This knob opens and shuts an oven's vacuum valve by a quarter turn. All heights are from the back of the cabinet's front sheet, along the stem.

- Stem: 7.94 diameter, ending at 37, with a flat 3.3 from its axis between 26 and 37.
- Round the stem stands a threaded bush of 18, ending at 21. A collar of 40 diameter on it ends at 15.5. Neither turns, and the knob must not rub on them.
- Torque: up to 3 N·m by a rough hand.
- It must come off from the front with a hand tool.
- It must be told at a glance from the red knob of the gas valve, 79 below.
- Room temperature; wiped with alcohol. 300 a year.

At 300 a year a mould isn't worth its cost, so the knob is turned from black acetal rod. Acetal bears alcohol, and the colour goes right through.

It has the collar's diameter, 40, so 3 N·m needs 150 N at the rim. Ten flutes, 1.5 deep, give the fingers hold, and a radius of 3 softens the front edge.

The knob begins at 18, 2.5 clear of the collar. The bush reaches further, so a recess of 20 diameter, to 22, goes over it with 1 mm all round and at its end. The 8 mm bore runs on to 37.5, just past the stem, and the front stays closed.

An M4 set screw at 30 presses on the stem's flat and carries the torque; that its thread in the plastic bears 3 N·m is still to be tested. Its hole opens in a flute, and the screw lies sunk, where no finger meets it.

CAD program (build123d, mm):

```python
"""Vacuum knob."""

from math import radians, tan
from build123d import *

DRILL_POINT = tan(radians(20))  # height over radius of a point of 140 degrees
STEM_D = 8
KNOB_BORE = 37.5
SLEEVE_D = 18
SLEEVE_TOP = 21
COLLAR_D = 40
SET_SCREW_Z = 30
VACUUM_KNOB = (40, 18, 43)
FLUTES, FLUTE_D, FLUTE_DEEP = 10, 12, 1.5
CUT = Mode.SUBTRACT
ACROSS = {"X": (Plane.YZ, Vector(1, 0, 0)), "Y": (Plane.XZ, Vector(0, 1, 0)), "Z": (Plane.XY, Vector(0, 0, 1))}
ORIGIN = ((0, 0),)


def prism(axis, sketch, start, end, mode=Mode.ADD):
    """Extrudes a sketch along an axis; its two coordinates are the other axes, in the order x, y, z."""
    plane, way = ACROSS[axis]
    extrude(Pos(way * start) * (plane * sketch), amount=end - start, dir=way, mode=mode)


def outline(*points):
    with BuildSketch() as s:
        with BuildLine():
            Polyline(*points, close=True)
        make_face()
    return s.sketch


def drilled(axis, d, mouth_at, depth_at, place=(0, 0)):
    """A blind hole that ends in the drill's point."""
    plane, way = ACROSS[axis]
    deep, r = abs(depth_at - mouth_at), d / 2
    frame = Plane(plane.from_local_coords(place) + way * mouth_at, z_dir=way * (depth_at - mouth_at))
    revolve(frame * (Plane.XZ * outline((0, 0), (r, 0), (r, deep), (0, deep + r * DRILL_POINT))), Axis(frame.origin, frame.z_dir), mode=CUT)


def discs(d, places=ORIGIN, bore=0):
    with BuildSketch() as s:
        with Locations(*places):
            Circle(d / 2)
            if bore:
                Circle(bore / 2, mode=CUT)
    return s.sketch


def fluted_grip(d, z0, z1):
    with BuildPart() as p:
        prism("Z", discs(d), z0, z1)
        fillet(p.edges().group_by(Axis.Z)[-1], 3)
        prism("Z", discs(FLUTE_D, PolarLocations((d + FLUTE_D) / 2 - FLUTE_DEEP, FLUTES, 90).local_locations), z0, z1, CUT)
    return p.part


def knob_bore():
    drilled("Z", STEM_D - 0.2, 0, KNOB_BORE + 1)
    prism("Z", discs(STEM_D), 0, KNOB_BORE, CUT)
    prism("Y", discs(4, [(0, SET_SCREW_Z)]), 0, COLLAR_D, CUT)


with BuildPart() as p:
    add(fluted_grip(*VACUUM_KNOB))
    prism("Z", discs(SLEEVE_D + 2), 0, SLEEVE_TOP + 1, CUT)
    knob_bore()

result = p.part
```
